Technicians reach the 400 V cables at a robot's base through an opening in the side of an earthed steel box. It needs a lid that comes off with one hex key and keeps carton dust out.

Taking the opening's centre as datum, the opening is 118 mm high and 96 mm wide. Four captive M6 nuts sit round it at 146 x 112 mm, and the screws are 12 mm long. The wall is 2 mm thick and flat over 180 x 145 mm. A 3 mm foam gasket, cut to your lid's outline, goes between and is squeezed to 2 mm. The lid carries nothing else, and it will be taken off perhaps once a year. 1,500 a year.

Only the gasket's pressure acts on this lid, so a flat 2 mm plate of DC01 is enough. It is laser-cut and painted, with no folded rim to make or to seal round.

Foam and paint part the lid from the box, and with paint under the screw heads too it would have no sure path to earth: a damaged 400 V cable could make it live. So a ring, 12 mm across, stays bare round each screw hole on both faces, as the lid may be put back with either face out. It is masked before painting, and is wider than the 10.5 mm screw heads, so that they stand on steel and not on paint, and bond the lid to the box through the nuts. The box's designer is asked to keep paint out of the nuts' threads. A little grease keeps rust off the rim that stays bare outside, and the foam covers the rings inside.

Its outline is 168 x 136 mm. That puts 11 and 12 mm of plate outside the screw centres, so the foam is pressed on all sides of each screw and the holes do not leak at the edge. Round the opening the gasket has a band 25 mm wide above and below, and 20 mm at the sides. The lid still lies fully on the flat of the wall.

Four 6.6 mm holes give the M6 screws some play against the captive nuts. Through lid, gasket and wall the screws use 6 of their 12 mm, and the rest is left for the nuts. The plate is symmetrical, and bare round its holes on both faces, so it cannot be fitted the wrong way round.

CAD program (OpenSCAD, mm):

```openscad
// Junction lid. The origin is at its middle, x runs up the wall, and z = 0 lies on the gasket.

$fn = 96;

CLEAR_6 = 6.6;  // ISO 273
eps = 0.01;

function grid(a, b) = [for (s = [[1, 1], [-1, 1], [-1, -1], [1, -1]]) [s[0] * a / 2, s[1] * b / 2]];

BOX_SHEET = 2;
LID_SCREWS = grid(146, 112);  // on both faces, z = 0 and z = 2, a ring 12 across is masked from paint round each: the heads bond the lid to the box, whichever face is out
LID = [168, 136];

difference() {
    translate([-LID[0] / 2, -LID[1] / 2, 0])
        cube([LID[0], LID[1], BOX_SHEET]);
    for (spot = LID_SCREWS)
        translate([spot[0], spot[1], -eps])
            cylinder(d = CLEAR_6, h = BOX_SHEET + 2 * eps);
}
```
